Inside the dry nose of an underwater vehicle, a camera has to stand on top of a stack of round circuit boards. You design what carries it.

Take the hull's axis as datum. Four posts with M3 threads end in one plane, 48.3 mm from the axis, at 45°, 135°, 225° and 315°. The camera is a 32 x 32 mm block on the axis, square to the vertical. Its back has four M2 threads at ±13 mm both ways, and two thin leads, Ø2 each, leave side by side from the middle of the back, toward the boards. The housing's bore is at least Ø115.4 there. Wires arch over the board below at 0°, 90°, 180° and 270°, near its rim, and fitters need to reach them.

The camera weighs 42 g and gives off 3 W. Reckon with 20 N when the vehicle is dropped. We build 2,000 vehicles a year, with one of these in each.

Everything to be joined lies in two parallel planes, so a flat plate does it without bends. It is laser-cut from 1.5 mm 5052-H32 sheet and tumbled to take off the burrs. No tool is needed, and aluminium leads the camera's heat out to the posts.

A Ø48 disc backs the camera, and four arms 10 mm wide reach the posts. A full disc would cover the wires at the rim; between the arms they stay in reach. The arms end 53.3 mm from the axis, inside the 57.7 mm bore radius.

In a drop each arm takes about 5 N, 24 mm out from the disc: 120 N mm on a section of 3.75 mm³ gives 32 MPa, far below yield. The holes are 3.4 mm for the M3 screws and 2.4 mm for the M2, which leaves play to square the camera. A 20 x 10 mm slot in the middle passes its two leads.

The part in build123d (millimetres):

```python
"""Camera plate."""

import math
from build123d import *

def sin(degrees):
    return math.sin(math.radians(degrees))


def cos(degrees):
    return math.cos(math.radians(degrees))


def polar(r, degrees):
    return r * cos(degrees), r * sin(degrees)


QUARTERS = [(1, 1), (-1, 1), (-1, -1), (1, -1)]
M2_CLEAR = 2.4
M3_CLEAR = 3.4
STACK_POSTS = [polar(48.3, a) for a in (45, 135, 225, 315)]
CAMERA_PLATE_THICK = 1.5
CAMERA_SCREWS = [(13 * a, 13 * b) for a, b in QUARTERS]

with BuildPart() as plate:
    with BuildSketch():
        Circle(24)
        for angle in (45, 135):
            SlotCenterToCenter(2 * math.hypot(*STACK_POSTS[0]), 10, rotation=angle)
        with Locations(*STACK_POSTS):
            Circle(M3_CLEAR / 2, mode=Mode.SUBTRACT)
        with Locations(*CAMERA_SCREWS):
            Circle(M2_CLEAR / 2, mode=Mode.SUBTRACT)
        SlotOverall(20, 10, mode=Mode.SUBTRACT)
    extrude(amount=CAMERA_PLATE_THICK)

result = plate.part
```
